- Leg of the portal that carries lights, screen and navigation sensor above a driverless truck. Two per truck, left and right, 600 a year; one part number for both is wanted.
- Datum: centre of its foot, z = 0, welded on a plate with a 38 cable hole.
- At the top the portal turns inward by 45°. The two axes meet at z = 400.
- Outer face: a light bar 42 wide and 390 long, with M4 screws 24 apart across and at z = 25 and 399. Its lead enters at z = 82.
- Front face, 30 ahead of the centre: the screen's back plate, with M4 screws on the centreline at z = 25 and 85.
- Cables rise inside and leave on the inner face at z = 300, through a grommet for a 25 hole.
- Load: someone pulling at the portal's top, 500 N at z = 445.

Cables inside, flat faces outside and a welded corner point to box tube: 50 x 60 mm with 4 mm walls, in S235. The 50 mm faces take the screen, and the 60 mm outer face takes the 42 mm light bar. The wall gives the M4 screws one diameter of thread, so no nuts are needed inside.

The pull of 500 N at 445 mm is shared by two legs, 111 N m each. On about 12,000 mm³, the section's weaker way, that is 9 MPa; the tube is sized by its fittings.

The top is sawn at 22.5°, half the turn, so that the next length of the same tube meets it face to face. The foot is cut square.

For the other side the leg is turned half round, which keeps the outer face outward but swaps front and back. The screen's threads are therefore tapped in both. A 14 mm hole passes the light's lead, and a 25 mm hole the other cables.

The model, in CadQuery:

```python
"""Portal leg."""

import math
import cadquery as cq


def tan(degrees):
    return math.tan(math.radians(degrees))


TOP_Z = 1180
LEG_W = 50
LEG_D = 60
TUBE_T = 4
FOOT_T = 10
CROWN_TOP = 1635
CROWN_CHAMFER = 35
LEG_Z = TOP_Z + FOOT_T
MITRE = 22.5
LEG_L = CROWN_TOP - CROWN_CHAMFER - LEG_W / 2 * tan(MITRE) - LEG_Z
BAR_Z = 1402
BAR_SCREWS = (24, 374)
BAR_LEAD = -130
POD_SCREW_Z = (1215, 1275)
SCREW_D = 4
BAR_LEAD_D = 14
TUBE_R, LEG_WAY_D, LEG_WAY_Z = 6, 25, 300


def rounded_bar(w, h, r, length):
    return cq.Workplane("XY").rect(w, h).extrude(length).edges("|Z").fillet(r)


# square tube, left long at the top for the mitre
stock = LEG_L + LEG_W
tube = rounded_bar(LEG_W, LEG_D, TUBE_R, stock).cut(
    rounded_bar(LEG_W - 2 * TUBE_T, LEG_D - 2 * TUBE_T, TUBE_R - TUBE_T, stock)
)

# the mitre goes through the axis at LEG_L and rises with x
rise = LEG_W * tan(MITRE)
offcut = (
    cq.Workplane("XZ")
    .polyline([
        (-LEG_W, LEG_L - rise),
        (LEG_W, LEG_L + rise),
        (LEG_W, stock + LEG_W),
        (-LEG_W, stock + LEG_W),
    ])
    .close()
    .extrude(LEG_D, both=True)
)
tube = tube.cut(offcut)

# tapped holes for the bar, in the +x wall
bar_screws = (
    cq.Workplane("YZ", origin=(LEG_W / 2, 0, BAR_Z - LEG_Z))
    .rarray(*BAR_SCREWS, 2, 2)
    .circle(SCREW_D / 2)
    .extrude(-TUBE_T)
)

# tapped holes for the pods, in both y walls
pod_screws = (
    cq.Workplane("XZ")
    .pushPoints([(0, z - LEG_Z) for z in POD_SCREW_Z])
    .circle(SCREW_D / 2)
    .extrude(LEG_D, both=True)
)

# cable holes: the bar's lead in the +x wall, the leg's way in the -x wall
bar_lead = (
    cq.Workplane("YZ", origin=(LEG_W / 2, 0, BAR_Z + BAR_LEAD - LEG_Z))
    .circle(BAR_LEAD_D / 2)
    .extrude(-TUBE_T)
)
leg_way = (
    cq.Workplane("YZ", origin=(-LEG_W / 2, 0, LEG_WAY_Z))
    .circle(LEG_WAY_D / 2)
    .extrude(TUBE_T)
)

result = tube.cut(bar_screws).cut(pod_screws).cut(bar_lead).cut(leg_way)
```
